A robot's forearm, 800 a year, houses two wrist motors and their gears.

Datum: centre of the rear face on the roll axis, x forward, y left, z up.

- Rear: spindle flange 113.85 mm in diameter enters 18 mm deep, eight M8 on radius 48. Cables come through its 50 mm bore.
- Tilt axis: along y at x 637. Bearing 80 × 13 from y −68 leftward; seal 70 × 7 from y −47 rightward. The wrist head lies left of y −46, but beyond 54 mm from this axis it reaches y −54. It sweeps 107 mm round the axis.
- Motors: 60 mm square, x 243 to 513, on a gear case at x 387 whose foot, 78 × 100, stands at y −62. Gears reach through to the right.
- In oil on the right: shafts at y −87, z 28 and −21. Bearing block at x 554, foot y −66; pedestal at x 452, foot y −68. The screws through this room's floor have a sealing thread coat, the gear case's two dowels are pressed into it with sealing compound, and the case's foot has an O-ring round the gears.

Payload is 20 kg, 100 mm past the tilt axis, plus 44 N·m of twist. Both sides must open for service; grinding dust outside.

Weight here loads the elbow through a long lever, so the forearm is aluminium. A356 cast in sand allows the hollow tube and two separate rooms, and the seats are milled.

The rear is a round tube, 128 mm across with 7 mm walls. The payload bends it with 196 × 0.72 = 141 N·m, only about 2 MPa, so stiffness and sound casting set the wall.

Further on, the tube widens into a box. A 12 mm partition divides it: motors on the left, gears in oil on the right. It is milled to 6 mm under the gear case, with a window for the gears. The case's four screws pass through clearance holes outside the O-ring, where a thread coat doesn't seal: oil can creep under their heads and along the foot to the motors. The foot must also get a film of flange sealant outside the O-ring, round these holes. Each room opens to a flat, milled seam with M5 threads for a cover.

The left half ends 112 mm short of the tilt axis, 5 mm clear of the sweeping head. Only the right half runs on, and it carries the tilt bearing and its seal.

The model, in CadQuery:

```python
"""Forearm. Here x counts from a point 223 mm behind the brief's datum, so the rear face is at x 223; y and z are the brief's."""

from math import atan2, cos, radians, sin, tan
import cadquery as cq

FOREARM_LENGTH = 860
DRAFT = 1.5
STOCK = 3  # on the machined faces of castings
LEAD_IN = 0.5
SEAL_TAPER, SEAL_LEAD = 20, 1  # the lead-in that rubber slides over: degrees, and its length
GASKET = 0.4
N7 = 0.02
NIP = 0.2  # a ring that is clamped stands this much proud of its seat
MARK_DEPTH = 0.8
PITCH = {3: 0.5, 4: 0.7, 5: 0.8, 6: 1, 8: 1.25, 10: 1.5, 12: 1.75}
CLEAR = {3: 3.4, 4: 4.5, 5: 5.5, 6: 6.6, 8: 9, 10: 11, 12: 13.5, 16: 18}


class Holes:
    def __init__(self, kind, d, depth, places):  # kind: drill, ream, tap, tap through, bore, seat, seal seat
        self.kind, self.d, self.depth, self.places = kind, d, depth, places


class Facing:
    def __init__(self, place, length, width):
        self.place, self.length, self.width = place, length, width


class Mark:  # a notch along the place's x; the two of a joint line up at its zero
    def __init__(self, place, length):
        self.place, self.length = place, length


def on_right(x, y, z):
    """A place on a face that looks toward -y, the right side; its own x and y are x and z."""
    return cq.Location(cq.Plane((x, y, z), (1, 0, 0), (0, -1, 0)))


def on_left(x, y, z):
    return cq.Location(cq.Plane((x, y, z), (-1, 0, 0), (0, 1, 0)))


def on_front(x, y, z):
    return cq.Location(cq.Plane((x, y, z), (0, 1, 0), (1, 0, 0)))


def on_rear(x, y, z):
    return cq.Location(cq.Plane((x, y, z), (0, -1, 0), (-1, 0, 0)))


def turned(angle):
    return cq.Location((0, 0, 0), (0, 0, 1), angle)


def polar(radius, angle):
    return radius * cos(radians(angle)), radius * sin(radians(angle))


def spaced(count, first=0):
    return [first + 360 * k / count for k in range(count)]


def ring(place, radius, angles):
    return [place * cq.Location((*polar(radius, a), 0)) for a in angles]


def raised(places, height):
    return [p * cq.Location((0, 0, height)) for p in places]


def rectangle(u0, u1, v0, v1, radius=0):
    return [(u0, v0, radius), (u1, v0, radius), (u1, v1, radius), (u0, v1, radius)]


def spot_faces(places, height, d=18):
    """Flat seats for the sealing rings of plugs, or for other heads."""
    return Holes("bore", d, height, raised(places, height))


ROOT_X, ROOT_FACE, TUBE_R, TUBE_WALL = 223, 241, 64, 7
SPINDLE_BOLT_R = 48
WRIST_HALF, WRIST_END, NOTCH_X = 68, 922, 748
HEAD_FLAT = -46
CHEEK_Y = -56
GEAR_FLOOR = -68
SEAM_Y = -83
PARTITION_Y, MOTOR_SEAM = -62, 36
WRIST_SCREWS = [(x, z) for x in (540, 578, 644, 710, 776, 833, 892) for z in (-59, 59)] + [(517, -31), (517, 31)]
SIDE_THREADS = [on_right(500, -74, z) for z in (-25, 25)]  # for the user's cable clamps
MOTOR_COVER_SCREWS = [(x, z) for x in (478, 560, 642, 724) for z in (-57, 57)]
SEAM = [(507, -40, 12), (528, -66, 12), (WRIST_END - 2, -66, 28), (WRIST_END - 2, 66, 28), (528, 66, 12), (507, 40, 12)]
OIL_ROOM = [(527, -30, 8), (545, -52, 8), (913, -52, 24), (913, 52, 24), (545, 52, 8), (527, 30, 8)]
MOTOR_SEAM_LINE, MOTOR_OPENING = rectangle(452, NOTCH_X - 2, -63, 63, 14), rectangle(462, 739, -51, 51, 6)
CASE_X = 610
J5_HYPOID_OFFSET, J6_HYPOID_OFFSET = 28, -21
SHAFTS_Z = (J5_HYPOID_OFFSET + J6_HYPOID_OFFSET) / 2
CASE_SCREWS, CASE_DOWELS = [(u, v) for u in (-28, 28) for v in (-43, 43)], [(-33, -35), (33, 35)]
PEDESTAL_X, PEDESTAL_SCREW = 675, 43
BLOCK_X, BLOCK_LENGTH, BLOCK_HALF, BLOCK_FLOOR = 777, 64, 45, GEAR_FLOOR + 2  # the hypoid pinions' bearing block
BLOCK_REAR, BLOCK_FRONT = BLOCK_X - BLOCK_LENGTH / 2, BLOCK_X + BLOCK_LENGTH / 2
BLOCK_SEAT = rectangle(BLOCK_REAR - 2, BLOCK_FRONT + 2, SHAFTS_Z - BLOCK_HALF - 3, SHAFTS_Z + BLOCK_HALF + 3, 6.5)
BLOCK_SCREWS, BLOCK_DOWELS = [(x, z) for x in (-8, 8) for z in (-39.5, 39.5)], (-22, 22)
J5_SEAT = on_right(FOREARM_LENGTH, GEAR_FLOOR, 0)
J5_RING_R, J5_BOSS = 45, on_left(FOREARM_LENGTH, HEAD_FLAT - 1, 0)
J5_BEARING_WIDTH = 13
FOREARM_CUTS = {
    "root": Facing(on_rear(ROOT_X, 0, 0), 136, 136),
    "spindle pilot": Holes("seat", 114, ROOT_FACE - ROOT_X, [on_rear(ROOT_X, 0, 0)]),
    "spindle threads": Holes("tap", 8, 17, ring(on_rear(ROOT_FACE, 0, 0), SPINDLE_BOLT_R, spaced(8, 22.5))),
    "gear seam": Facing(on_right(712, SEAM_Y + GASKET, 0), 440, 140),
    "gear cover threads": Holes("tap", 5, 11, [on_right(x, SEAM_Y + GASKET, z) for x, z in WRIST_SCREWS]),
    "side spots": spot_faces(SIDE_THREADS, 2, 8),
    "side threads": Holes("tap", 4, 8, SIDE_THREADS),
    "J5 bearing seat": Holes("seat", 80 - N7, J5_BEARING_WIDTH - NIP, [J5_SEAT]),
    "J5 hub way": Holes("bore", 67, 8 + NIP, raised([J5_SEAT], NIP - J5_BEARING_WIDTH)),
    "J5 boss": Facing(J5_BOSS, 108, 108),
    "J5 seal seat": Holes("seal seat", 70, 7, [J5_BOSS]),
    "J5 ring threads": Holes("tap", 4, 12, ring(J5_SEAT, J5_RING_R, spaced(8, 22.5))),
    "case holes": Holes("drill", CLEAR[5], 6, [on_right(CASE_X + u, GEAR_FLOOR, v) for u, v in CASE_SCREWS]),
    "case dowels": Holes("ream", 4, PARTITION_Y - GEAR_FLOOR, [on_right(CASE_X + u, GEAR_FLOOR, v) for u, v in CASE_DOWELS]),
    "pedestal threads": Holes("tap through", 5, 12, [on_right(PEDESTAL_X, GEAR_FLOOR, SHAFTS_Z + z) for z in (-PEDESTAL_SCREW, PEDESTAL_SCREW)]),
    "pedestal dowel": Holes("ream", 4, 6, [on_right(PEDESTAL_X, GEAR_FLOOR, SHAFTS_Z)]),
    "block threads": Holes("tap through", 6, 10, [on_right(BLOCK_X + x, BLOCK_FLOOR, SHAFTS_Z + z) for x, z in BLOCK_SCREWS]),
    "block dowels": Holes("ream", 6, 6, [on_right(BLOCK_X + x, BLOCK_FLOOR, SHAFTS_Z) for x in BLOCK_DOWELS]),
    "motor seam": Facing(on_left(603, MOTOR_SEAM - GASKET, 0), 308, 140),
    "motor cover threads": Holes("tap", 5, 11, [on_left(x, MOTOR_SEAM - GASKET, z) for x, z in MOTOR_COVER_SCREWS]),
    "J4 mark": Mark(on_rear(ROOT_X, 0, TUBE_R - 1) * turned(90), 6),
    "J5 mark": Mark(on_left(FOREARM_LENGTH + 48, HEAD_FLAT - 1, 0), 10),
}
IDLER_WINDOW = rectangle(CASE_X - 12.5, CASE_X + 12.5, -44, 44, 6.5)


def outline(workplane, corners, inset=0):
    """A closed wire through corners (u, v, radius) that run anticlockwise, its sides moved in by inset."""
    points, bends = [cq.Vector(c[0], c[1]) for c in corners], []
    for k, point in enumerate(points):
        come, go = (point - points[k - 1]).normalized(), (points[(k + 1) % len(points)] - point).normalized()
        turn = atan2(come.cross(go).z, come.dot(go))
        inward = (cq.Vector(-come.y, come.x) + cq.Vector(-go.y, go.x)).normalized()
        point, side = point + inward * (inset / cos(turn / 2)), 1 if turn > 0 else -1
        radius = max(corners[k][2] - side * inset, 0.5) if len(corners[k]) > 2 and corners[k][2] else 0
        leg = radius * tan(abs(turn) / 2)
        bends.append((point - come * leg, point + inward * (side * radius * (1 / cos(turn / 2) - 1)), point + go * leg))
    path = workplane.moveTo(bends[0][0].x, bends[0][0].y)
    for bend, after in zip(bends, bends[1:] + bends[:1]):
        if (bend[2] - bend[0]).Length > 1e-6:
            path = path.threePointArc(bend[1], bend[2])
        if (after[0] - bend[2]).Length > 1e-6:
            path = path.lineTo(after[0].x, after[0].y)
    return path.close()


def prism(corners, start, end):
    """A straight block along -y."""
    return outline(cq.Workplane("XZ").workplane(offset=start), corners).extrude(end - start)


def lofted(plane, sections):
    """A ruled solid through sections (height, corners) or (height, corners, inset)."""
    return cq.Solid.makeLoft([outline(cq.Workplane(plane).workplane(offset=s[0]), *s[1:]).val() for s in sections], True)


def drafted(corners, start, end):
    """A pad along y that narrows from start to end."""
    return lofted("XZ", [(start, corners), (end, corners, abs(end - start) * tan(radians(DRAFT)))])


def spun(profile, place):
    """The solid of revolution of a profile (radius, height, corner radius) about a place's z."""
    return outline(cq.Workplane("XZ"), profile).revolve(360, (0, 0, 0), (0, 1, 0)).val().moved(place)


def boss(place, d, depth, rise=0, draft=3):
    """A cast boss under a place, with stock on top of it."""
    return spun([(0, -depth), (d / 2 + (depth + rise) * tan(radians(draft)), -depth), (d / 2, rise, 1.5), (0, rise)], place)


def blend(casting, radius, feature):
    """Adds a feature to a casting, and rounds the inside corners that it makes."""
    old = cq.Compound.makeCompound(casting.edges().vals() + feature.Edges())
    return (
        casting.union(feature)
        .edges()
        .filter(lambda e: cq.Vertex.makeVertex(*e.positionAt(0.5).toTuple()).distance(old) > 1e-3)
        .fillet(radius)
    )


def hole_profile(kind, d, depth):
    r = d / 2
    if kind == "tap":
        core = round(d - PITCH[d], 1) / 2
        drilled = depth + 2.5 * PITCH[d]
        return [(r, 0), (r, -depth), (core, -depth), (core, -drilled), (0, -drilled - core * tan(radians(20)))]
    if kind == "ream":
        return [(r, 0), (r, -depth), (r - 0.1, -depth), (r - 0.1, -depth - 1), (0, -depth - 1 - (r - 0.1) * tan(radians(20)))]
    if kind in ("seat", "seal seat"):
        wide, long = (SEAL_LEAD * tan(radians(SEAL_TAPER)), SEAL_LEAD) if kind == "seal seat" else (LEAD_IN, LEAD_IN)
        return [(r + wide, 0), (r, -long), (r, -depth), (0, -depth)]
    return [(r, 0), (r, -depth), (0, -depth)]


def cutter(cut):
    """What a face, a zero mark or a group of holes takes away."""
    if isinstance(cut, Facing):
        return cq.Workplane(cq.Plane(cut.place)).rect(cut.length, cut.width).extrude(2 * STOCK)
    if isinstance(cut, Mark):
        return (
            cq.Workplane(cq.Plane(cut.place))
            .workplane(offset=-MARK_DEPTH)
            .slot2D(cut.length + 0.1, 0.1)
            .workplane(offset=2 * MARK_DEPTH)
            .slot2D(cut.length + 4 * MARK_DEPTH, 4 * MARK_DEPTH)
            .loft(ruled=True)
        )
    profile = [(0, 0), *hole_profile(cut.kind, cut.d, cut.depth)]
    return cq.Workplane("XY").newObject([spun(profile, place) for place in cut.places])


def forearm_section(right, left, half, right_half, left_half, radius=6):
    """Highest on the parting at y = 0, with a bevel toward each side."""
    return [(right, -right_half, radius), (right * 0.55, 1 - half, 30), (0, -half), (left * 0.5, 0.5 - half, 30), (left, -left_half, radius),
            (left, left_half, radius), (left * 0.5, half - 0.5, 30), (0, half), (right * 0.55, half - 1, 30), (right, right_half, radius)]


def forearm_body():
    full = forearm_section(SEAM_Y + 4, MOTOR_SEAM - 3, WRIST_HALF + 0.5, WRIST_HALF - 1.5, 65, 2)
    tube = spun([(0, ROOT_X - STOCK), (TUBE_R, ROOT_X - STOCK), (TUBE_R, 400, 200), (TUBE_R - 5.5, 444, 6), (0, 444)], on_front(0, 0, 0) * turned(30))
    housing = lofted("YZ", [(375, forearm_section(-50, 30, 56, 26, 46, 2)), (462, forearm_section(-69, MOTOR_SEAM - 3, 66, 36, 64, 2)), (526, full), (NOTCH_X, full)])
    return (
        blend(cq.Workplane(obj=tube), 6, housing)
        .union(drafted([(u + (1 if u > FOREARM_LENGTH else -1), v * 1.012, r) for u, v, r in SEAM], -CHEEK_Y, 2 - SEAM_Y))
        .union(drafted(MOTOR_SEAM_LINE, -20, -MOTOR_SEAM - 2))
        .union(boss(J5_BOSS, 102, 10, 2))
    )


def forearm_room():
    bore = TUBE_R - TUBE_WALL
    tube_room = spun([(0, ROOT_X - STOCK), (54, ROOT_X - STOCK), (54, ROOT_FACE - STOCK), (36, ROOT_FACE - STOCK), (36, 268, 4),
                      (bore, 274, 8), (bore, 396, 60), (46, 434, 16), (0, 434)], on_front(0, 0, 0))
    motor_room = lofted("YZ", [(416, rectangle(-42, 24, -36, 36, 14)), (464, rectangle(CHEEK_Y, 18, -49, 49, 18)),
                               (484, rectangle(CHEEK_Y, 18, -57, 57, 14)), (740, rectangle(CHEEK_Y, 18, -60, 60, 14))])
    return (
        cq.Workplane(obj=tube_room)
        .union(motor_room)
        .union(prism(MOTOR_OPENING, 40, -MOTOR_SEAM - 2))
        .union(drafted([(u - 2 * (u > FOREARM_LENGTH) + 2 * (u < FOREARM_LENGTH), v * 0.95, r) for u, v, r in OIL_ROOM], 2 - SEAM_Y, 2 - GEAR_FLOOR))
        .union(cq.Workplane(cq.Plane(J5_SEAT)).workplane(offset=-23).circle(61 / 2).extrude(23 + 3))
    )


CASE_SEAT = rectangle(CASE_X - 40, CASE_X + 40, -50.5, 50.5, 10.5)

forearm = (
    forearm_body()
    .cut(forearm_room())
    .cut(prism(OIL_ROOM, -GEAR_FLOOR, -SEAM_Y))
    .cut(prism(CASE_SEAT, 30, -PARTITION_Y))
    .cut(prism(IDLER_WINDOW, -PARTITION_Y, -GEAR_FLOOR))
    .cut(prism(BLOCK_SEAT, -BLOCK_FLOOR, -GEAR_FLOOR))
)
for cut in FOREARM_CUTS.values():
    forearm = forearm.cut(cutter(cut))

result = forearm
```
